Lint and fingers must be kept off a moving needle carriage on a gripper's arm. x runs outward from the tower's face, y across, z up from the needles.
- Arm: 30 wide, end face at x 29.7 with an M2.5 thread at y 0, z -7.8, right through the 3.5 wall into a hollow. The screw is 5 long, head Ø4.7 x 1.4.
- Along both sides: ledges at z -7.05, y 13 to 15, with grooves above them 1.8 high, reaching in to y 11.7, from x 4.7 to the end face.
- At the tower's root: Ø2 notches at x -0.4, z -6.6, 3.5 deep from each side.
- Carriage: z 3 and y 14.4 out to x 15.2, then z 1.3 to x 25.4. A post behind it reaches z 2.3.
- Overall depth across the arm: at most 40.
- It comes off for needle changes with one tool. 2,000 a year.

At 2,000 a year a thin box is cheaper moulded than milled, provided the mould stays simple. I use PA6 with 1.3 at the top and sides, and a two-plate mould that opens along the cover's length, so nothing needs a side slide.

The cover is 31 long and pushes on from the arm's end. Two inward lips, 1.1 thick, run in the grooves and hold it down. They widen by 3° toward the closed end, so the core shuts on the cavity along their edges instead of scraping past. Short noses at the front hook into the notches, and one screw in a boss on the end wall does the rest. Its head is sunk by 1.4.

The outside is 33.2 across. Inside, the carriage keeps more than 0.4 of clearance above and 0.7 at the side, after 0.5° of draft.

The part in build123d (millimetres):

```python
"""Cover. x runs outward from its mouth, which sits 0.3 outside the tower's face; y and z are the brief's."""

import math
from build123d import *

THICK = 30  # the arm's width
END_U = 44.5  # the arm's end face; this and COVER_U count from 14.8 inside the tower's face
COVER_U, COVER_L, COVER_W, COVER_TOP, COVER_LOW = 15.1, 31, 33.2, 4.9, -7
COVER_CHAMFER, COVER_HEM = 0.7, 0.3
COVER_WALL, COVER_DRAFT = 1.3, 0.5
BOSS_V, BOSS_D, BOSS_H, BOSS_ROUND = -7.8, 7.4, 2.6, 0.4
COVER_CBORE_D, COVER_CBORE_H, CBORE_ROUND = 5.3, 1.4, 0.3
COVER_CLEAR_D = 2.7
LIP_Y, LIP_T, NOSE_L, COVER_FILLET = 13.4, 1.1, 1.1, 0.5
LIP_TAPER = 3  # the lips widen toward the closed end: the mould's core shuts on its cavity along their edges
COVER_SEAT = END_U - COVER_U
ON_FLOOR = (Align.CENTER, Align.CENTER, Align.MIN)


def both_sides(half):
    return [*half, *[(-x, z) for x, z in reversed(half)]]


def facing(at, normal):
    return Plane(at, z_dir=normal).location


def cover_draft(u, angle=COVER_DRAFT):
    return u * math.tan(math.radians(angle))


def cover_skin(u):
    """The cover's outside, u from its mouth."""
    half, low, top = COVER_W / 2 - cover_draft(u), COVER_LOW + cover_draft(u), COVER_TOP - cover_draft(u)
    with BuildSketch(Plane.YZ.offset(u)) as section:
        Polygon(*both_sides([(half, low), (half, top)]), align=None)
    return section.sketch


def cover_room(u, depth=1):
    """The cover's inside, u from its mouth; it runs out between the lips, depth below them."""
    half, top = COVER_W / 2 - COVER_WALL - cover_draft(u), COVER_TOP - COVER_WALL - cover_draft(u)
    lip, low = LIP_Y - cover_draft(u, LIP_TAPER), COVER_LOW + cover_draft(u)
    with BuildSketch(Plane.YZ.offset(u)) as section:
        Polygon(*both_sides([(lip, low - depth), (lip, low + LIP_T), (half, low + LIP_T), (half, top)]), align=None)
    return section.sketch


with BuildPart() as cover:
    loft([cover_skin(0), cover_skin(COVER_L)], ruled=True)
    chamfer([edge for edge in cover.faces().sort_by(Axis.Z)[0].edges() if abs(edge.center().Y) > 1], COVER_HEM)
    chamfer([edge for edge in cover.edges() if edge.center().X > 1 and edge.center().Z > COVER_LOW / 2], COVER_CHAMFER)
    loft([cover_room(0), cover_room(COVER_SEAT)], ruled=True, mode=Mode.SUBTRACT)
    inside = [edge for edge in cover.edges(Select.LAST) if edge.center().X > 1]
    fillet([edge for edge in inside if abs(edge.center().Y) > LIP_Y or edge.center().Z > 0], COVER_FILLET)

    # The lips lie on the arm's ledges and run in their grooves; their noses hook into the notches under the tower
    with Locations(*[(0, face * (LIP_Y + THICK / 2) / 2, COVER_LOW) for face in (1, -1)]):
        Box(NOSE_L, THICK / 2 - LIP_Y, LIP_T, align=(Align.MAX, Align.CENTER, Align.MIN))

    # Screw boss
    with Locations(facing((COVER_SEAT, 0, BOSS_V), (1, 0, 0))):
        Cone(BOSS_D / 2, BOSS_D / 2 - 2 * cover_draft(BOSS_H), BOSS_H, align=ON_FLOOR)
    with Locations(facing((COVER_SEAT + BOSS_H, 0, BOSS_V), (1, 0, 0))):
        CounterBoreHole(COVER_CLEAR_D / 2, COVER_CBORE_D / 2, COVER_CBORE_H, BOSS_H)
    fillet(cover.faces().sort_by(Axis.X)[-1].outer_wire().edges(), BOSS_ROUND)
    fillet(cover.faces().sort_by_distance((COVER_SEAT + BOSS_H - COVER_CBORE_H, COVER_CBORE_D / 2 - 0.5, BOSS_V))[0].outer_wire().edges(), CBORE_ROUND)

result = cover.part
```
